A lifting column on a medical cart needs a foot that joins it to four posts and carries its screw drive; the yearly need is 250. From the column's axis, x rearward, the posts are 18 mm thick, tapped M8, at x -64 and 26, y ±69. The column stands on top, 55 x 115 mm, with M8 screw channels at x ±18.5, y ±48.5. On the axis a lifting screw rests on an axial bearing 12 x 26 x 9, and its 12 mm shaft goes down into a gearbox that hangs below on three M5 screws at (20, ±24) and (-12, -32). Sockets and wires need the space ahead of x -50 within y ±52. A cover leaves y ±83. At its end stop the drive presses the bearing down with 1,150 N while the column's screws pull up.

Everything here is holes in one plane, so it is a flat plate: 8 mm S235, laser-cut, drilled and tapped, then zinc-plated. Only the bearing's seat is milled, 26.1 mm wide and 2 mm deep. It centres the screw in the plate and leaves 6 mm of steel underneath, with a 13 mm hole for the shaft.

The worst case is the end stop. The 1,150 N at the middle is held by screws 48.5 mm to each side, which gives 575 x 48.5 = 27.9 N m. The section through the seat has about 630 mm³, so the stress is 44 MPa, well below the steel's yield of 235 MPa.

The plate measures 114 x 160 mm. Its front is notched back to 40 mm from the axis over 116 mm of width, so that sockets and wires pass while two ears still reach the front posts. The gearbox's M5 threads are cut straight into the 8 mm plate; posts and column get 9 mm clearance holes. These let the column stand up to 0.5 mm off the screw's axis, so before its screws are tightened it is set 22.5 mm from the plate's two sides and 10.5 mm from the rear edge.

The model, in FreeCAD:

```python
"""Column foot. The column's axis stands at x = LIFT_X, y = 0; z is the height over the floor."""

import FreeCAD as App
import Part
from FreeCAD import Vector

Z = Vector(0, 0, 1)
CLEAR = {2.5: 2.9, 3: 3.4, 4: 4.5, 5: 5.5, 6: 6.6, 8: 9, 10: 10.5, 22: 22.5}
LIFT_X = -46


def mirrored(half):
    """The corners of one side (y >= 0), and those of the other."""
    return [*half, *[(x, -y) for x, y in half[::-1] if y]]


def prism(corners, z0, z1):
    points = [Vector(x, y, z0) for x, y in corners]
    return Part.Face(Part.makePolygon(points + points[:1])).extrude(Z * (z1 - z0))


def holes(shape, places, z, along, d, depth):
    return shape.cut([Part.makeCylinder(d / 2, depth, Vector(x, y, z), along) for x, y in places])


def grid(xs, ys):
    return [(x, y) for x in xs for y in ys]


def both(value, middle=0):
    return middle - value, middle + value


POSTS = grid((-110, -20), both(69))
FOOT_Z = 166
FOOT_T = 8
INNER_PORTS = grid(both(18.5, LIFT_X), both(48.5))
GEAR_SCREWS = [(-26, 24), (-26, -24), (-58, -32)]
THRUST_SEAT = (26.1, 2)  # diameter and depth, for the axial bearing 12 x 26 x 9

foot = prism(mirrored([(-8, 80), (-122, 80), (-122, 58), (-86, 58)]), FOOT_Z, FOOT_Z + FOOT_T)
foot = foot.makeFillet(10, [e for e in foot.Edges if e.BoundBox.ZLength > FOOT_T / 2])
for places, d in ((POSTS + INNER_PORTS, CLEAR[8]), (GEAR_SCREWS, 5), ([(LIFT_X, 0)], 13)):
    foot = holes(foot, places, FOOT_Z, Z, d, FOOT_T)
foot = holes(foot, [(LIFT_X, 0)], FOOT_Z + FOOT_T, -Z, *THRUST_SEAT)

result = foot
Part.show(result)
```
